Design the arm that carries one motor of a racing quadcopter. Four are used per craft, 8,000 a year, and one spare must fit any corner.

Distances run along the arm from the craft's centre:
- Motor axis at 105 mm. The motor is 28 mm across, with M3 holes on 16 and 19 mm circles and a shaft clip under 8 mm. Its 7 or 8 mm screws come from below and must enter it 3 to 4 mm.
- The root is clamped between flat plates out to 35 mm, by M3 screws at 11 and 30 mm. An M3 stud stands at 21.6 mm.
- Four arms meet at 90 degrees.
- With the 30 mm screw removed, the arm must slide outward past the other screw and the stud.
- Thrust is 13 N up, with at most 1 degree of lean. 100 N either way must not bend it for good.
- Motor leads lie on top. Crashes, wet grass; no splinters, low weight.

The motor's screws set the thickness at its seat: 4 mm. I mill the arm from 7075-T6 sheet, which bends rather than splinters, and lighten it from below so the top stays flat for the leads.

The 13 mm shank has a channel 3.2 mm deep. At 60 mm from the centre that leaves 41 mm⁴, so 13 N leans the motor 13 × 70² / (2 × 72,000 × 41) = 0.011 rad, or 0.6 degrees. The channel narrows toward the root; at its inner end 100 N gives 6,500 N·mm / 23 mm³ = 280 MPa, against a yield of about 500.

A 3.2 mm slot, open at the root, passes the inner screw and the stud. The root is mitred to leave 0.3 mm to each neighbour. Four radial slots take both motor circles, with full thickness kept round them. Two prongs reach 6.6 mm past the motor as bumpers. The arm is symmetrical about its axis, so it fits every corner.

CAD program (build123d, mm):

```python
"""Arm. Along x, from the frame's centre. Only the outer screw has a closed hole: the inner screw and the stud of a stack post
stand in a slot that is open to the root, so the arm slides off them"""

import math
from build123d import *

MOTOR_RADIUS = 210 / 2
OUTER_SCREW_RADIUS = 30
ARM_THICK = 4
SCREW_HOLE = 3.2  # ISO 273 fine
LEAD_IN = 0.3  # on the outer screw's hole, where the screw comes in
POCKET_RADIUS = 1.6
ARM_WIDE = 13
ARM_CHAMFER = 0.6
ROOT_GAP = 0.3  # between the mitred roots of two arms
ROOT_END = 5
ROOT_RADIUS = 1.2  # also leads the inner screw into the root's slot
ROOT_NECK = 13  # from here outward the slot widens to a window
ROOT_WINDOW = [(25, 3.2, 2.5), (15.5, 4.5, 2.5)]
PAD_CORNERS = [(-15.3, ARM_WIDE / 2, 16), (-6.6, 12.9, 5), (0, 8.8, 4), (6.4, 12.9, 5), (10.6, 10.4, 4),
               (20.6, 7.2, 1.5), (20.6, 4, 1.5), (9, 3.6, 3.4)]
SHAFT_HOLE = 8
MOTOR_PATTERN = (16, 19)  # the standard 16 x 19 M3 seat of 2204 to 2405 motors
MOTOR_SLOT_WIDE = 3.2
MOTOR_SLOT_ANGLES = (45, 135, 225, 315)
CHANNEL = [(38, 2.3, POCKET_RADIUS), (89, 5.1, 8), (94.2, 7.1, 3), (100, 1.3, POCKET_RADIUS)]
ARM_FLOOR = 0.8  # of the channel and the pad's pockets
WAIST_POCKET = [(-2.7, 5), (2.7, 5), (3.8, 8.3), (-3.8, 8.3)]
NOTCH_POCKET = [(5, -3.1), (7.8, -3.1), (7.8, 3.1), (5, 3.1)]
PRONG_POCKET = [(9.3, 4.8), (15.5, 5.2), (15.5, 7.5), (9.3, 9.5)]
PAD_POCKETS = (WAIST_POCKET, NOTCH_POCKET, PRONG_POCKET)
PAD_POCKET_RADIUS = 1.2


def both_flanks(half):
    """A whole outline from the corners on one side of the x axis."""
    return [(x, -y, *rest) for x, y, *rest in half] + half[::-1]


def rounded(corners):
    """The sketch inside the corners, each rounded to its radius."""
    with BuildSketch() as sketch:
        with BuildLine():
            FilletPolyline([c[:2] for c in corners], radius=[c[2] for c in corners], close=True)
        make_face()
    return sketch.sketch


def underside(places, z=0):
    """Planes that look down, at these places on a piece's underside."""
    return [Plane((x, y, z), z_dir=(0, 0, -1)).location for x, y in places]


mitre, slot = ROOT_GAP / math.sqrt(2), SCREW_HOLE / 2
tine = [(ROOT_NECK, slot), (ROOT_END, slot), (ROOT_END, ROOT_END - mitre), (mitre + ARM_WIDE / 2, ARM_WIDE / 2)]
pad = [(MOTOR_RADIUS + x, y, r) for x, y, r in PAD_CORNERS]
with BuildPart() as arm:
    extrude(rounded(both_flanks(ROOT_WINDOW + [(x, y, ROOT_RADIUS) for x, y in tine] + pad)), ARM_THICK, dir=(0, 0, 1))
    chamfer(arm.edges().filter_by(Plane.XY), ARM_CHAMFER)
    with BuildSketch():
        for corners in PAD_POCKETS:
            add(rounded([(MOTOR_RADIUS + x, y, PAD_POCKET_RADIUS) for x, y in corners]))
        mirror(about=Plane.XZ)
        add(rounded(both_flanks(CHANNEL)))
    extrude(amount=ARM_THICK - ARM_FLOOR, mode=Mode.SUBTRACT)
    with Locations(underside([(OUTER_SCREW_RADIUS, 0)])):
        CounterSinkHole(SCREW_HOLE / 2, SCREW_HOLE / 2 + LEAD_IN, counter_sink_angle=90)
    with BuildSketch():
        with Locations((MOTOR_RADIUS, 0)):
            Circle(SHAFT_HOLE / 2)
            with PolarLocations(sum(MOTOR_PATTERN) / 4, len(MOTOR_SLOT_ANGLES), MOTOR_SLOT_ANGLES[0]):
                SlotCenterToCenter((MOTOR_PATTERN[1] - MOTOR_PATTERN[0]) / 2, MOTOR_SLOT_WIDE)
    extrude(amount=ARM_THICK, mode=Mode.SUBTRACT)

result = arm.part
```
